We need the short neck that carries a gauge flange off the side of a vacuum tube. Heights are from the tube's axis, and the neck stands square to it.

The tube has a 60 mm bore. Its wall has a 33 mm hole with a 37 mm spot face at height 32 mm; only two lands of that face are flat, fore and aft along the tube. The neck must not stand into the bore.

At the far end is a small flange with a 22.1 mm bore. Its socket is 25.6 mm across, with the floor at 69 mm and the mouth at 64 mm. Both joints are to be gas-tight from the vacuum side.

The gauge and its valve weigh 50 N, acting at 74 mm. The parts are baked at 150 °C. Quantity: 200 a year.

The neck has to fill a 33 mm hole at one end and a 25.6 mm socket at the other, so a plain tube won't do. It is turned from 304L bar, with a taper between heights 36 and 46 mm.

The foot has a 32.8 mm spigot through the wall and a 35 mm shoulder that stops on the two lands. The blank runs down to 24.5 mm. A 60 mm saddle is then milled across it, so the rim lies flush with the bore and can be welded there. At the spigot's sides the bore surface drops to 25.1 mm, so the blank just reaches.

Above the taper it is 25.4 mm outside and 22.1 mm inside, matching the flange's bore. The load is small: 50 × 44 / 1,040 mm³ = 2 MPa in the spigot.

The model, in FreeCAD:

```python
"""Branch stub. Along z; the main tube's axis is y."""

import FreeCAD as App
import Part
from FreeCAD import Vector

BREAK = 0.3  # small chamfer: lead-ins and broken edges
PLAY = 0.2  # of a weld socket over a turned spigot
BORE = 60
PORT_D = 33  # hole for the branch's spigot
SEAT_H = 32  # from the main axis to the spot faces
KF_REACH = 74  # from the main axis to the seal face
KF_SEAM_DEPTH = 5
FOOT_BORE = 30
FOOT_D = 35  # shoulder on the spot face
FOOT_SPIGOT_D = PORT_D - PLAY
STUB_D = 25.4
STUB_BORE = 22.1
STUB_FOOT = 24.5  # end of the blank, before the saddle is cut
FLARE_START = 36
FLARE_END = 46
STUB_TOP = KF_REACH - KF_SEAM_DEPTH

# half section: (radius, height)
profile = [
    (FOOT_SPIGOT_D / 2, STUB_FOOT),
    (FOOT_SPIGOT_D / 2, SEAT_H),
    (FOOT_D / 2, SEAT_H),
    (FOOT_D / 2, FLARE_START),
    (STUB_D / 2, FLARE_END),
    (STUB_D / 2, STUB_TOP - BREAK),
    (STUB_D / 2 - BREAK, STUB_TOP),
    (STUB_BORE / 2, STUB_TOP),
    (STUB_BORE / 2, FLARE_END),
    (FOOT_BORE / 2, FLARE_START),
    (FOOT_BORE / 2, STUB_FOOT),
]
points = [Vector(r, 0, z) for r, z in profile]
section = Part.Face(Part.makePolygon(points + points[:1]))
stub = section.revolve(Vector(0, 0, 0), Vector(0, 0, 1), 360)

# saddle, flush with the main bore
saddle = Part.makeCylinder(BORE / 2, 2 * FOOT_D, Vector(0, -FOOT_D, 0), Vector(0, 1, 0))
stub = stub.cut(saddle)

result = stub
Part.show(result)
```
